This plate closes the lower end of a fuel cell stack and spreads the force of its tie rods over cells of 190 x 162 mm. With the middle of the pressed face as datum and z away from the cells, ten M4 rods of 1,800 N each pass at x = ±24 and ±68, y = ±84.5, and at x = ±92, y = 0; their nuts sit at z = 10. Plastic port bosses of 23.8 mm pass at (±84, ±60) and may shift 0.3 mm as they warm. Four rubber mounts, 15 mm across with M4 studs, stand on z = 10 at (±80, ±83.5), and the deck lies at z = 25. A fan shroud needs M4 threads at (±46, -86.5), and a monitor strip an M3 thread in the +y edge at x = -88, z = 5. The plate must be light and press evenly at up to 75 °C. The yearly need is 30.

Eighteen kilonewtons pull at the rim while the cells push over the whole face, so the plate wants to bow. Stiffness for little mass calls for deep ribs, milled from 7075-T6.

The plate is 198 x 182 mm and 10 thick at the rods, with pockets down to a 1.2 mm skin. Four cross ribs, 3 mm wide and 22 high, run from rod to rod, and a spine joins the two end rods. A cross rib carries 1,800 N x (84.5 - 40.5) mm = 79 N m at its middle. With the skin beside it the section has about 370 mm³, so the stress is about 210 MPa, against roughly 500 for the alloy.

The ribs slope down to a land at each rod, which gives the nuts a flat seat at z = 10. At 22 mm they stay 3 mm off the deck. Webs of 1.5 mm divide the skin, and bays under 400 mm² stay solid. The port bores are 24.4 mm, which leaves the bosses their play.

CAD program (CadQuery, mm):

```python
"""Lower end plate."""

import cadquery as cq

CLEAR = {3: 3.4, 4: 4.5, 5: 5.5, 6: 6.6}  # clearance holes for metric screws
LEAD_IN = 0.5  # chamfer round the plate's outer edge at z = 10
POCKET_R = 3.2
BUFFER_D = 15
CELL_W = 162
PORT_X = 84
PORT_Y = 60
PORT_BORE = 24.4
END_L, END_W, END_T, END_R, END_SKIN = 198, CELL_W + 20, 10, 4, 1.2
END_WEB, END_WEB_Y, END_BOSS, END_BAY = 1.5, (-60, -30, 30, 60), 9, 400  # a bay of less area stays solid
END_RIB, END_CROWN, END_LAND, END_RAMP, SPINE_RAMP = 3, 22, 6, 20, 12  # deep ribs from rod to rod, which slope down to a land at each
ROD_X = (-68, -24, 24, 68)
END_ROD_X = 92
ROD_SLEEVE = (7, 4.2)
ROD_Y = (CELL_W + ROD_SLEEVE[0]) / 2
SIDE_RODS, END_RODS = [(x, y) for x in ROD_X for y in (-ROD_Y, ROD_Y)], [(-END_ROD_X, 0), (END_ROD_X, 0)]
RODS = SIDE_RODS + END_RODS  # 1800 N each
CROWN_FOOT = (END_ROD_X - END_LAND, ROD_Y - END_LAND)
CROWN_TOP = (CROWN_FOOT[0] - SPINE_RAMP, CROWN_FOOT[1] - END_RAMP)
BUFFERS = [(x, y) for x in (-80, 80) for y in (1 - ROD_Y, ROD_Y - 1)]
SHROUD_SCREWS = [(x, ROD_Y + 2) for x in (-46, 46)]
GAS_PORTS, AIR_PORTS = [(PORT_X, PORT_Y), (-PORT_X, -PORT_Y)], [(PORT_X, -PORT_Y), (-PORT_X, PORT_Y)]
MONITOR_X = -88
MONITOR_TAP = 5


def end_ribs():
    """A cross rib between each pair of side rods, and a spine between the end rods."""
    cross_ribs = cq.Workplane("XY").pushPoints([(x, 0) for x in ROD_X]).rect(END_RIB, END_W).extrude(END_CROWN)
    return (
        cq.Workplane("XY")
        .rect(END_L, END_RIB)
        .extrude(END_CROWN)
        .union(cross_ribs)
        .edges("|Z")
        .edges(cq.selectors.BoxSelector((-END_ROD_X, -ROD_Y, 0), (END_ROD_X, ROD_Y, END_CROWN)))
        .fillet(POCKET_R)
    )


def end_pockets():
    """The bays between rim, ribs and webs, less a boss at each hole."""
    monitor = (MONITOR_X, END_W / 2 - MONITOR_TAP)
    bosses = [
        (RODS + [monitor] + turned_over(SHROUD_SCREWS), END_BOSS),
        (BUFFERS, BUFFER_D),
        (GAS_PORTS + AIR_PORTS, PORT_BORE + 3 * END_WEB),
    ]
    bays = (
        cq.Sketch()
        .rect(END_L - 2 * END_WEB, END_W - 2 * END_WEB)
        .rect(END_L, END_RIB, mode="s")
        .push([(x, 0) for x in ROD_X])
        .rect(END_RIB, END_W, mode="s")
        .push([(0, y) for y in END_WEB_Y])
        .rect(END_L, END_WEB, mode="s")
    )
    for places, d in bosses:
        bays = bays.push(places).circle(d / 2, mode="s")
    pockets = []
    for bay in bays.reset().clean().faces().vals():
        if bay.Area() > END_BAY:
            for core in bay.outerWire().offset2D(-POCKET_R):
                pockets += core.offset2D(POCKET_R)
    return (
        cq.Workplane("XY")
        .newObject(pockets)
        .toPending()
        .extrude(END_T - END_SKIN)
        .translate((0, 0, END_SKIN))
    )


def turned_over(places):
    return [(x, -y) for x, y in places]


holes = [(RODS, CLEAR[4]), (BUFFERS + turned_over(SHROUD_SCREWS), 4), (GAS_PORTS + AIR_PORTS, PORT_BORE)]

crown = (
    cq.Workplane("XY")
    .workplane(offset=END_T)
    .rect(2 * CROWN_FOOT[0], 2 * CROWN_FOOT[1])
    .workplane(offset=END_CROWN - END_T)
    .rect(2 * CROWN_TOP[0], 2 * CROWN_TOP[1])
    .loft(ruled=True)
    .intersect(end_ribs())
)

plate = (
    cq.Workplane("XY")
    .box(END_L, END_W, END_T, centered=(True, True, False))
    .edges("|Z")
    .fillet(END_R)
    .faces(">Z")
    .edges()
    .chamfer(LEAD_IN)
    .union(crown)
)
for places, d in holes:
    plate = plate.cut(cq.Workplane("XY").pushPoints(places).circle(d / 2).extrude(END_T))
plate = plate.cut(end_pockets())

# monitor screw on the front edge; the lower plate is turned over, so that its front is at +y
monitor_screw = (
    cq.Workplane("XZ", origin=(MONITOR_X, END_W / 2, END_T / 2))
    .circle(3 / 2)  # M3
    .extrude(MONITOR_TAP)
)
plate = plate.cut(monitor_screw)

result = plate
```
